Behind the glass of the display, each rear corner needs a post 630 mm high that helps carry the roof (allow 100 N) and hides a wiring loom whose plug needs a 25 mm passage.

Measured from the cabinet's outer rear corner:
- the back is 0.8 mm steel and returns 73 mm forward along the side; the post joins it
- the side glass ends 75 mm forward, and a light strip 4 wide and 2 thick sits on the post behind that edge, 8 mm in from the side
- the strip's lead enters 290 mm above mid-height
- the mirror begins 44 mm in from the side and stands 1.5 mm off the back sheet

Steel end caps will be welded in later. The two corners mirror each other; I want one part number. 1,000 a year.

The back sheet already makes two sides of a box, so the post only has to supply the other two. One strip of 1 mm DC01 with two bends does it: a front face 73 mm forward of the corner, a web 40 mm in from the side, and a 12 mm foot on the back sheet. The foot slips into the 1.5 mm gap behind the mirror, which hides most of it.

The closed box is 38.2 by 71.2 mm inside, with room for the plug. At 100 N on more than 100 mm² of steel the stress is under 1 MPa.

Lead holes of 5 mm lie 290 mm both above and below mid-height, so the same piece turned over serves the other corner. The front face also has two rows of 21 slots, 3 by 12 mm, at 28 mm pitch. It is laser cut, folded, welded and powder coated.

The model, in build123d:

```python
"""Rear post. Closes a corner of the back sheet into a box; the left one is turned over.

Drawn for the right corner: x runs from the cabinet's middle, 240 mm in from the outer side; y runs backward from the post's front face, 73 mm forward of the outer rear corner; z runs up from mid-height.
"""

from build123d import *

THIN = 1
BACK_T = 0.8
HX, HY = 240, 280
DECK_Z = 815
CEILING_Z = 1445
CASE_H = CEILING_Z - DECK_Z
POST_W, POST_Y, POST_FOOT, POST_SLOT_XS, POST_SLOT_PITCH, POST_SLOTS = 40, 207, 12, (208, 223), 28, 21
GLASS_X = 232
EDGE_LEAD = 290
FORE = (0, -1, 0)
RIGHT = (1, 0, 0)


def top(z=0):
    """Sketch plane of (x, y)."""
    return Plane.XY.offset(z)


def front(y=0, datum=0):
    """Sketch plane of (x, height), facing forward; the piece's origin lies at the height datum."""
    return Plane((0, y, -datum), RIGHT, FORE)


def circles(plane, points, d):
    with BuildSketch(plane) as sketch:
        with Locations(*points):
            Circle(d / 2)
    return sketch.sketch


def slots(plane, points, length, width, angle=0):
    with BuildSketch(plane) as sketch:
        with Locations(*points):
            SlotOverall(length, width, rotation=angle)
    return sketch.sketch


def folded(plane, points, t, radius=None):
    """Section of folded sheet: the points follow one face, and the sheet lies to their left. The inside radius is t unless given."""
    face = [Vector(*p) for p in points]
    ways = [(b - a).normalized() for a, b in zip(face, face[1:])]
    lefts = [Vector(-w.Y, w.X) for w in ways]
    other = [p + (a + b) * (t / (1 + a.dot(b))) for p, a, b in zip(face, lefts[:1] + lefts, lefts + lefts[-1:])]
    with BuildSketch(plane) as sketch:
        Polygon(*face, *other[::-1], align=None)
        for p, q, a, b in zip(face[1:], other[1:], ways, ways[1:]):
            inner, outer = (q, p) if a.cross(b).Z > 0 else (p, q)
            fillet(sketch.vertices().sort_by_distance(inner)[0], radius or t)
            fillet(sketch.vertices().sort_by_distance(outer)[0], (radius or t) + t)
    return sketch.sketch


def pierce(sketch, depth=4):
    """Cuts the sketch through the wall in which its plane lies."""
    extrude(sketch, depth, both=True, mode=Mode.SUBTRACT)


x, y = HX - POST_W, HY - BACK_T - THIN - POST_Y
with BuildPart() as part:
    extrude(folded(top(), [(x - POST_FOOT, y), (x, y), (x, 0), (HX - BACK_T, 0)], THIN), CASE_H / 2, both=True)
    pierce(slots(front(), [(u, POST_SLOT_PITCH * (k - POST_SLOTS // 2)) for u in POST_SLOT_XS for k in range(POST_SLOTS)], 12, 3, 90))
    pierce(circles(front(), [(GLASS_X, -EDGE_LEAD), (GLASS_X, EDGE_LEAD)], 5))

result = part.part
```
